When our ceiling vehicle touches something, a ribbon switch in its bumper must close and stop it. I need the cushion that covers this switch, two per vehicle, 600 a year.

It goes on the outer face of a metal band, 39 mm high. The band has a nose of 112 mm radius through 104 degrees, then straight flanks of 132 mm. The switch is stuck to this face, 6 to 20 mm below the band's top edge. It is 4 mm thick and ends 12 mm before either end of the band. Its lead goes back through a hole in the band. A touch anywhere along it must get through.

Side panels begin 1 mm beyond the band's ends and stand 8 mm proud of its face; the cushion should not stick out past them there. The track passes 6 mm above the band.

The vehicle can push with up to 660 N. The bumper is wiped with alcohol and water.

The cushion must pass a touch on to the switch and survive wiping, so it is made of EPDM rubber, which alcohol and water do not harm. It is moulded in the shape of the nose. A straight strip would try to spring open and pull at its glue. The mould is simple: one slide forms the groove in the back. The groove's closed ends catch on it by 5 mm, so the mould opens first, and the soft strip is then peeled off the slide.

The strip is 8 mm thick, level with the side panels, and 26 mm high, starting at the band's top edge. The groove is 15 mm high and 4 mm deep. It clears the switch by 0.5 mm above and below, and its floor lies on the switch, so 4 mm of rubber press directly on it.

Above and below the groove, lips of 5.5 mm are glued to the band. At each end 11 mm stay solid and close the groove. The outer edges are rounded to 5 mm, which leaves a flat front 16 mm high before the switch.

The model, in FreeCAD:

```python
"""Bumper strip.

x runs ahead from the vehicle's middle, and z = 0 lies 12 mm below the band's top edge.
The band's outer face lies 5 mm further in than the side panels' inside.
"""

import FreeCAD as App
import Part
from FreeCAD import Vector
from math import cos, hypot, radians, sin, tan


def polar(radius, angle, about=(0, 0)):
    return (about[0] + radius * cos(radians(angle)), about[1] + radius * sin(radians(angle)))


BODY_HALF = 202
SLANT_X = 289
SLANT = 38
COVER_T = 3
TOP_Z = 668
TOP_T = 12
BAND_END = 45
BUMPER_R, BUMPER_T, BUMPER_Z = 120, 8, 654
CONTACT_START, CONTACT_T, CONTACT_ZS = 58, 4, (-8, 6)  # the switch strip in the bumper

# The centre of the nose's arcs, on the x axis
NOSE_X = SLANT_X + BODY_HALF / tan(radians(SLANT)) - (BUMPER_R - COVER_T) / sin(radians(SLANT))


def on_slant(along, out=0):
    """A point on the far flank's line, so far along from the body's corner and out from the side panels' inside."""
    return polar(out, 90 - SLANT, polar(along, -SLANT, (SLANT_X, BODY_HALF)))


def bumper_path(out, start):
    """The far end, the nose's arc (start, middle, end) and the near end of a line along the bumper."""
    radius = BUMPER_R - COVER_T + out
    x, y = on_slant(start, out)
    u, v = polar(radius, 90 - SLANT, (NOSE_X, 0))
    return [Vector(*p, 0) for p in ((x, y), (u, v), (NOSE_X + radius, 0), (u, -v), (x, -y))]


def band(inside, outside, start, bottom, top):
    """A bent strip between two distances out from the side panels' inside."""
    a = bumper_path(inside, start)
    b = bumper_path(outside, start)
    wire = Part.Wire([
        Part.makeLine(a[0], a[1]),
        Part.Arc(a[1], a[2], a[3]).toShape(),
        Part.makeLine(a[3], a[4]),
        Part.makeLine(a[4], b[4]),
        Part.makeLine(b[4], b[3]),
        Part.Arc(b[3], b[2], b[1]).toShape(),
        Part.makeLine(b[1], b[0]),
        Part.makeLine(b[0], a[0]),
    ])
    face = Part.Face(wire)
    face.translate(Vector(0, 0, bottom))
    return face.extrude(Vector(0, 0, top - bottom))


BAND_OUT = COVER_T - BUMPER_T

strip = band(BAND_OUT, BAND_OUT + BUMPER_T, BAND_END + 1, BUMPER_Z - TOP_Z, TOP_T)

# The long outer edges, top and bottom: each has an end on the nose's outer arc
outer_edges = [
    e for e in strip.Edges
    if e.Length > 50 and any(abs(hypot(v.X - NOSE_X, v.Y) - BUMPER_R) < 0.01 for v in e.Vertexes)
]
strip = strip.makeFillet(5, outer_edges)

strip = strip.cut(band(BAND_OUT - 1, BAND_OUT + CONTACT_T, CONTACT_START - 1,
                       CONTACT_ZS[0] - 0.5, CONTACT_ZS[1] + 0.5))

result = strip
Part.show(result)
```
